- In a toy dog, this wheel works both the bark lever and the tail rod.
- Driven by a nylon pinion: 10 teeth, module 0.5, 20°, profile shift +0.35, shaft centres 12.5 mm apart, 450 rpm, about 40 mN m available at this wheel.
- Wanted: close to two barks a second, one tail swing with each.
- Datum: the tooth face next to the tail rod, z = 0. The pinion's teeth run from z = -0.4 to 4.1, and its flange and clutch teeth, up to 8.4 across, from there to 6.8.
- Lever nose: spans z = 3.6 to 9.6 and presses toward the axis with up to 16 N. It must be drawn slowly from 5.4 to 7.8 mm off the axis, let go at once, then left alone while the bellows empties.
- Tail rod: ring bore 10.6, 2 thick, between z = -3 and 0; stroke 3.1 mm each way.
- Shaft: 2 mm steel with chamfered ends, a knurl, and a collar 2.6 across that stops the wheel at z = 6.
- Made 100,000 times a year.

Forty teeth fit the 12.5 mm centres and give 112 rpm, or 1.9 barks a second. Cam, wheel and eccentric are one acetal moulding, so their timing can't slip and nothing has to be assembled. Acetal also runs well against the nylon pinion.

The snail cam rises 2.4 mm over 270°, then drops and dwells for the last quarter turn. The slow rise keeps the torque down: 2.4 mm / 4.7 rad x 16 N = 8 mN m, plus some 25 for rubbing at a friction of 0.2. That fits within 40.

A solid cam would sink as it cools, so it is cored to a 1.5 mm wall. A wall left across the drop props the peak, where the 16 N is greatest.

The eccentric is 10.4 mm across, set 3.1 mm off the axis and cored from its end. The bore is 1.93 mm across and 9 mm long, and is pressed over the knurl. Its lead-in is only 0.1 mm, so it opens to 2.13 mm and leaves the 2.6 mm collar a rim 0.235 mm wide to stop on. A lead-in of 0.3 mm would open to 2.53 mm and leave 0.035 mm, and the wheel could be pressed past its place. The shaft's chamfered end finds the bore with the small one too.

The model, in CadQuery:

```python
"""Bark gear. A wheel with the bark's snail cam on one face and the tail's eccentric on the other. After its drop the cam dwells, while the bellows empties. A wall across the drop props the cam's peak."""

import math
import cadquery as cq

FRONT_Y = -40
REAR_Y = 52
PIVOT_Z = 70
WALL = 1.5
DRAFT = 1


def polar(r, angle, about=(0, 0)):
    return about[0] + r * math.cos(math.radians(angle)), about[1] + r * math.sin(math.radians(angle))


def bearing(a, b):
    return math.degrees(math.atan2(b[1] - a[1], b[0] - a[0]))


MODULE, PRESSURE, SHIFT, BACKLASH = 0.5, 20, 0.35, 0.1
PINION, WHEEL, LEG_WHEEL, FACE = 10, 40, 45, 3
STAGE, LEG_STAGE = MODULE * (PINION + WHEEL) / 2, MODULE * (PINION + LEG_WHEEL) / 2 - 0.03  # LEG_STAGE, for the wheel that drives the legs, is set 0.03 close, as their load parts it
LEG_ARM = 17
CRANK_AT = FRONT_Y, PIVOT_Z + LEG_ARM
CLUTCH_AT = polar(LEG_STAGE, 8, CRANK_AT)
BARK_AT = polar(STAGE, 0, CLUTCH_AT)
SHAFT_D = 2
SHAFT_PRESS = 1.93
ECCENTRIC = 3.1
ECCENTRIC_D = 10.4
CAM_LOW, CAM_RISE, CAM_SWEEP, CAM_POSE = 5.4, 2.4, 270, 250
CAM_END_WALL = 15  # degrees by which the cam's pocket ends short of the drop
LINK_L = REAR_Y - FRONT_Y
LINK_TILT = 2 * math.degrees(math.atan(LEG_ARM / LINK_L))


def slope(length, angle=DRAFT):
    return abs(length) * math.tan(math.radians(angle))


def boss(at, d, root, tip, draft=DRAFT):
    """A round boss or hole along z: d across at its tip, and wider toward its root by the draft."""
    start, way = cq.Vector(*at, root), cq.Vector(0, 0, tip - root)
    if draft:
        solid = cq.Solid.makeCone(d / 2 + slope(tip - root, draft), d / 2, abs(tip - root), start, way)
    else:
        solid = cq.Solid.makeCylinder(d / 2, abs(tip - root), start, way)
    return cq.Workplane(obj=solid)


def lead_in(d, face, way, at=(0, 0), size=0.3):
    """The chamfer at the mouth of a bore, which goes in along way."""
    return boss(at, d, face, face + way * size, 45)


def teeth(count, turn=0):
    """An involute spur outline; pinions are shifted out and wheels in by as much."""
    shift, pitch, pressure = SHIFT if count == PINION else -SHIFT, MODULE * count / 2, math.radians(PRESSURE)
    base, root, tip = pitch * math.cos(pressure), pitch - MODULE * (1.25 - shift), pitch + MODULE * min(1 + shift, 1.2)
    involute = lambda a: math.tan(a) - a
    thick = MODULE * (math.pi / 2 + 2 * shift * math.tan(pressure)) - BACKLASH / 2
    half = lambda r: math.degrees(thick / 2 / pitch + involute(pressure) - involute(math.acos(min(base / r, 1))))
    foot, middle = base if count == PINION else root, (base + tip) / 2
    outline = cq.Workplane("XY").moveTo(*polar(root, turn - half(base)))
    for i in range(count):
        at = turn + 360 * i / count
        if foot > root:
            outline = outline.lineTo(*polar(foot, at - half(foot)))
        outline = (
            outline.threePointArc(polar(middle, at - half(middle)), polar(tip, at - half(tip)))
            .lineTo(*polar(tip, at + half(tip)))
            .threePointArc(polar(middle, at + half(middle)), polar(foot, at + half(foot)))
        )
        if foot > root:
            outline = outline.lineTo(*polar(root, at + half(base)))
        outline = outline.threePointArc(polar(root, at + 180 / count), polar(root, at + 360 / count - half(base)))
    return outline.close()


def meshed(turn, at, count, other_at, other_count):
    """The turn at which another gear's gap meets this gear's tooth."""
    toward = bearing(at, other_at)
    return toward + 180 + 180 / other_count + (toward - turn) * count / other_count


CRANK_TURN = 90 - LINK_TILT / 2
CLUTCH_TURN = meshed(CRANK_TURN, CRANK_AT, LEG_WHEEL, CLUTCH_AT, PINION)
BARK_TURN = meshed(CLUTCH_TURN, CLUTCH_AT, PINION, BARK_AT, WHEEL)


def cam_radius(angle):
    return CAM_LOW + CAM_RISE * angle / CAM_SWEEP


def snail(inset, span, root):
    """The cam's outline, drawn in by inset, from root up to the cam's top."""
    low = CAM_LOW - inset
    return (
        cq.Workplane("XY", origin=(0, 0, root))
        .spline([polar(cam_radius(a) - inset, CAM_POSE - a) for a in range(0, span + 1, 15)])
        .lineTo(*polar(low, CAM_POSE - span))
        .threePointArc(polar(low, CAM_POSE - (span + 360) / 2), polar(low, CAM_POSE))
        .close()
        .extrude(2 * FACE - root)
    )


result = (
    teeth(WHEEL, BARK_TURN)
    .extrude(FACE)
    .union(snail(0, CAM_SWEEP, FACE))
    .cut(snail(WALL, CAM_SWEEP - CAM_END_WALL, WALL))
    .union(boss((0, 0), 2 * SHAFT_D + 0.4, WALL, 2 * FACE))
    .union(boss((0, ECCENTRIC), ECCENTRIC_D, 0, -FACE, draft=0))
    .cut(boss((0, ECCENTRIC + 1.5), 4.4, -FACE, 0))
    .cut(boss((0, 0), SHAFT_PRESS, -FACE, 2 * FACE, draft=0))
    .cut(lead_in(SHAFT_PRESS, 2 * FACE, -1, size=0.1))  # small, to leave the shaft's collar a rim to stop on
)
```
